We need the wheel body for a small crawling toy, two on each axle, 200,000 a year. Measure from the axle's middle.

The axle is 2 mm steel, knurled at the wheel's seat. The wheel may fill the axle from 6.8 mm to 12.1 mm. At 12.25 mm stands a greased ABS rib that takes all side thrust. A soft tyre goes round the wheel from 7.3 to 11.3 mm: 20 mm outside, 15.4 mm inside when free, with a groove 1.2 mm wide and 0.6 mm deep round the middle of its bore. The tyre must not rub on the rib or creep off when the wheel skids sideways, which it does at every obstacle.

Drive torque is 15 mN m, 48 at stall. If a child leans on the toy, one wheel carries 55 N.

Skidding sideways is this wheel's normal work, and two features answer it. The 4.8 mm hub is 5.3 mm long and stands 0.8 mm out beyond the tyre, so the hub meets the rib and the rubber doesn't. Round the 16 mm rim runs a ridge 1.2 mm wide and 0.6 mm high, which sits in the tyre's groove.

The material is polypropylene, injection moulded: cheap, tough, and easy-running against greased ABS. A 1.92 mm bore with lead-ins presses on the axle's knurl, which carries the torque.

Between hub and rim is a 1.5 mm web, and the rim is about as thick, so the wheel cools evenly. At the hub, 55 N over 4.8 x 1.5 mm is about 8 MPa. The web's middle lies 1.25 mm inboard of the tyre's, so the load also bends it, with 55 x 1.25 = 69 N mm. For a disc between a stiff hub and a stiff rim of 6.6 mm inner radius, that adds 2.0 x 69 / (6.6 x 1.5²), about 9 MPa. Together they make about 17 MPa, and polypropylene yields at about 30. The ridge is also where the mould parts and where the gate goes, hidden under the tyre.

The part in CadQuery (millimetres):

```python
"""Drive wheel."""

import cadquery as cq

WALL = 1.5
PRESS_BORE = 1.92
MITRE_HUB = 6.8
RIM_D = 16
RIDGE = (1.2, 0.6)
WHEEL_Y, TYRE_Y = (MITRE_HUB, 12.1), (7.3, 11.3)  # the hub stands out beyond the tyre


def about(middle, width):
    return middle - width / 2, middle + width / 2


def bore(d, low, high):
    """A shaft's bore, with a lead-in at each end."""
    return (
        cq.Workplane("XZ")
        .polyline([(0, low), (d / 2 + 0.2, low), (d / 2, low + 0.3), (d / 2, high - 0.3), (d / 2 + 0.2, high), (0, high)])
        .close()
        .revolve(360, (0, 0, 0), (0, 1, 0))
    )


def make_drive_wheel():
    """Its hub begins on z = 0, and a ridge runs round the middle of its rim."""
    (back, front), hub = (y - WHEEL_Y[0] for y in TYRE_Y), WHEEL_Y[1] - WHEEL_Y[0]
    (low, high), r = about((back + front) / 2, RIDGE[0]), RIM_D / 2
    return (
        cq.Workplane("XZ")
        .polyline([
            (0, 0), (2.4, 0), (2.4, back), (r - 0.3, back), (r, back + 0.3), (r, low), (r + RIDGE[1], low), (r + RIDGE[1], high), (r, high), (r, front - 0.3),
            (r - 0.3, front), (r - 1.3, front), (r - 1.4, back + WALL), (2.4, back + WALL), (2.3, hub), (0, hub),
        ])
        .close()
        .revolve(360, (0, 0, 0), (0, 1, 0))
        .cut(bore(PRESS_BORE, 0, hub))
    )


result = make_drive_wheel()
```
